Please design the lower skin of a 13.8 kg drone's fuselage. Datum: centreline, y aft from the wing's leading edge, z up from the ground.

- It meets the top shell at z = 178, from y = -368 to 545. Half widths there: 46 at y = -340, 75 from -170 to -70, 43 at 545.
- The leg bows' upper faces lie below it at z = 115.
- Eight leg spacers, 8 mm across, pass at x = ±18, y = -145 ±14 and 297 ±14.
- A bay plate, 98 × 124, is centred at y = 112.
- A chin cover lies in an opening, with a gap of 0.5 mm all round. The opening has side-view corners (y, z) at (-351, 141), (-324, 163) and (-257, 136), and runs down through the underside.
- An 8 mm switch sits at y = 480. An antenna nut at y = 394 needs a 13 mm spanner hole.

A hard landing puts 613 N into one side wall through two frames, bonded over about 50 mm of height. Expect sun, rain and water inside. We need 60 a year.

This is a large, smooth, curved skin with modest loads, and 60 a year do not pay for an injection mould. I vacuum-form it from ASA, which stands sunlight, in a hollow tool, so that the outside takes the tool's shape.

The wall is 1.2 mm. The wall between the two frames is pushed up by both and carries nothing away, so the load leaves through the wall ahead of the pair and behind it: 613 / (2 × 50 × 1.2) = 5.1 MPa if they share it evenly, and 10.2 MPa if one takes it all. ASA carries about 20 MPa in shear.

The section is widest at the joint and its sides lean in by 1.5° toward the keel, so it lifts out of the tool. The lowest line is at z = 116, 1 mm clear of the leg bows.

All openings are cut after forming. The bay and chin are routed, the bay with 0.5 mm round its plate. The spacer holes are 8.5 mm, so landing loads in the spacers do not bear on the skin. Two 3 mm drains at y = -60 and 240 let water out at the bottom.

The model, in build123d:

```python
"""Belly shell."""

import math
from bisect import bisect
from functools import cache
from itertools import accumulate
from build123d import *

POD_WALL = 1.2
BOND, SKIN_BOND, SEAM = 0.1, 0.18, 0.5  # glue line, glue line on a skin, gap at a seam
DRAFT = 1.5
PARTING, BELLY, RING_Y = 178, 116, 545
POD = [(*row, PARTING) for row in (
    (-368, 4, 174, 182, 2.2, 2.2), (-365, 17, 164, 191, 2.3, 2.4), (-356, 32, 153, 200, 2.4, 2.7), (-340, 46, 141, 209, 2.5, 3),
    (-315, 59, 130, 219, 2.6, 3.4), (-280, 68, 121, 230, 2.7, 3.9), (-230, 74, 117, 241, 2.8, 4.5), (-170, 75, BELLY, 249, 2.8, 5),
    (-70, 75, BELLY, 254, 3, 5), (20, 74, BELLY, 254, 3.3, 5), (80, 72, BELLY, 251, 3.7, 5), (140, 69, BELLY, 245, 3.7, 5),
    (250, 62, BELLY, 236, 3.4, 5), (330, 57, BELLY, 230, 3.1, 5), (450, 49, 130, 222, 2.9, 3.6), (RING_Y, 43, 145, 216, 2.8, 2.8))]
SWITCH_Y, SWITCH_D, SWITCH_DEPTH = 480, 8, 12  # arming button under the belly, reached from behind and clear of all blades
ANTENNA_AHEAD = 32
ANTENNA_HOLE = 13
ANTENNA_PLATE_Y, ANTENNA_PLATE, ANTENNA_BED = 426, (24, 92, 1.5), 0.35  # it reaches a quarter wave aft, on a bed of glue
SMA_DEPTH = 10
SHELL_PLAY = 0.5  # of what passes through a shell
DRAINS, DRAIN_D = (-60, 240), 3
CHIN = [(-351, 141), (-324, 163), (-257, 136), (-257, 100), (-351, 100)]  # corners of the chin cover's opening in the side view
CHIN_CORNER = 9
LEG_Y = (-145, 297)
CAMERA_Y = 112
BAY_PLATE = (98, 124)
LEG_SCREWS = [(x, y) for x in (-18, 18) for y in (-14, 14)]
LEG_SPACER = (8, 4.3)


def even(rows, count):
    """Rows at even steps, on curves that pass through the given ones and never overshoot them."""
    steps = [math.hypot(b[0] - a[0], max(abs(v - u) for u, v in zip(a[1:4], b[1:4]))) for a, b in zip(rows, rows[1:])]
    rates = [[(v - u) / h for u, v in zip(a, b)] for a, b, h in zip(rows, rows[1:], steps)]
    slopes = [rates[0], *([2 * p * q / (p + q) if p * q > 0 else 0 for p, q in zip(a, b)] for a, b in zip(rates, rates[1:])), rates[-1]]
    out = []
    for i in range(count):
        s, k = i * sum(steps) / (count - 1), 0
        while k < len(steps) - 1 and s > steps[k]:
            s, k = s - steps[k], k + 1
        t, h = s / steps[k], steps[k]
        out.append([(1 + 2 * t) * (1 - t) ** 2 * a + t * (1 - t) ** 2 * h * p + t * t * (3 - 2 * t) * b + t * t * (t - 1) * h * q
                    for a, b, p, q in zip(rows[k], rows[k + 1], slopes[k], slopes[k + 1])])
    return out


def sunk(rows, wall):
    """The rows of the room inside a wall."""
    out = []
    for k, (y, half, z0, z1, above, below, mid) in enumerate(rows):
        a, b = rows[max(k - 1, 0)], rows[min(k + 1, len(rows) - 1)]
        leans = [math.atan2(way * (b[i] - a[i]), b[0] - a[0]) for i, way in ((1, 1), (2, -1), (3, 1))]
        back = math.sin(sum(leans) / 3)
        side, low, high = (wall * (1 - back * math.sin(t)) / math.cos(t) for t in leans)
        fuller = [-1 / math.log2((size * 0.5 ** (1 / power) - inset / math.sqrt(2)) / (size - inset))  # keeps the wall even round the shoulders
                  for power, size, inset in ((above, half + z1 - mid, side + high), (below, half + mid - z0, side + low))]
        out.append((y + wall * back, half - side, z0 + low, z1 - high, *fuller, mid))
    return out


def between(rows, at):
    """The row whose first number is at."""
    k = min(max(bisect([r[0] for r in rows], at), 1), len(rows) - 1)
    t = (at - rows[k - 1][0]) / (rows[k][0] - rows[k - 1][0])
    return [a + (b - a) * t for a, b in zip(rows[k - 1], rows[k])]


def oval(row, side=0):
    """A fuselage section; both halves lean in from the widest line by the draft. side 1 or -1 gives one half."""
    y, half, z0, z1, above, below, mid = row
    edges, turns = [], [k * math.pi / 400 for k in range(401)]
    for high, power in ((z1 - mid, above), (z0 - mid, below)):
        lean = math.tan(math.radians(DRAFT)) * abs(high)
        rise = [math.sin(t) ** (2 / power) if 0 < k < 400 else 0 for k, t in enumerate(turns)]
        fine = [Vector((half - lean * r) * math.copysign(abs(math.cos(t)) ** (2 / power), math.cos(t)), y, mid + high * r) for t, r in zip(turns, rise)]
        run = [0, *accumulate((b - a).length for a, b in zip(fine, fine[1:]))]
        spots = [(bisect(run, s := run[-1] * k / 16) - 1, s) for k in range(1, 16)]
        points = [fine[0], *(fine[i] + (fine[i + 1] - fine[i]) * ((s - run[i]) / (run[i + 1] - run[i])) for i, s in spots), fine[-1]]
        ways = [Vector(-lean, 0, way * high).normalized() * (run[-1] / 16) for way in (1, -1)]
        edges.append(Edge.make_spline(points, ways, parameters=list(range(17)), scale=False))
    return Wire([edges[side < 0], Edge.make_line((-half, y, mid), (half, y, mid))] if side else edges)


def hull(rows, side=0):
    return Solid.make_loft([oval(row, side) for row in rows])


@cache
def pod_rows(wall, count):
    return sunk(even(POD, count), wall)


@cache
def pod(wall=0.0, side=0):
    """The fuselage, or the room inside a wall; the room runs out past the open rear end."""
    rows = list(pod_rows(wall, 64))
    rows[-1] = between(rows, RING_Y + (wall > 0))
    return hull(rows, side)


def room_row(y, depth=POD_WALL + SKIN_BOND):
    """The section that frames may fill at y, or the one at another depth under the skin."""
    return between(pod_rows(depth, 400), y)


def on_keel(y, size):
    """A frame under the belly whose Z points out."""
    a, b = (room_row(y + way * size / 2, 0)[2] for way in (-1, 1))
    return Location((0, y, (a + b) / 2 - BOND), (180 + math.degrees(math.atan2(b - a, size)), 0, 0))


def chin_outline(inset=0.0):
    """The chin cover's opening in the side view."""
    with BuildSketch() as outline:
        Polygon(*CHIN[::-1], align=None)
        fillet(outline.vertices(), CHIN_CORNER)
        if inset:
            offset(amount=-inset)
    return Plane.YZ * outline.sketch


@cache
def pod_shell(side):
    with BuildPart() as shell:
        add(pod(0, side))
        add(pod(POD_WALL), mode=Mode.SUBTRACT)
        split(bisect_by=Plane.XY.offset(PARTING + side * SKIN_BOND / 2), keep=Keep.TOP if side > 0 else Keep.BOTTOM)
    return shell.part


def bay_outline(inset=0.0):
    with BuildSketch() as outline:
        with Locations((0, CAMERA_Y)):
            RectangleRounded(*(side + 2 * (SEAM - inset) for side in BAY_PLATE), 8 + SEAM - inset)
    return outline.sketch


SWITCH_AT, ANTENNA_AT = on_keel(SWITCH_Y, SWITCH_D), on_keel(ANTENNA_PLATE_Y, ANTENNA_PLATE[1]) * Pos(0, ANTENNA_AHEAD, -POD_WALL - ANTENNA_BED)

with BuildPart() as shell:
    add(pod_shell(-1))
    with BuildSketch():
        add(bay_outline())
        with Locations(*[(x, leg + y) for leg in LEG_Y for x, y in LEG_SCREWS]):
            Circle((LEG_SPACER[0] + SHELL_PLAY) / 2)
        with Locations(*[(0, y) for y in DRAINS]):
            Circle(DRAIN_D / 2)
    extrude(amount=PARTING, mode=Mode.SUBTRACT)
    extrude(chin_outline(), amount=100, both=True, mode=Mode.SUBTRACT)
    with Locations(SWITCH_AT):
        Cylinder((SWITCH_D + SHELL_PLAY) / 2, SWITCH_DEPTH, mode=Mode.SUBTRACT)
    with Locations(ANTENNA_AT):
        Cylinder(ANTENNA_HOLE / 2, SMA_DEPTH, mode=Mode.SUBTRACT)

result = shell.part
```
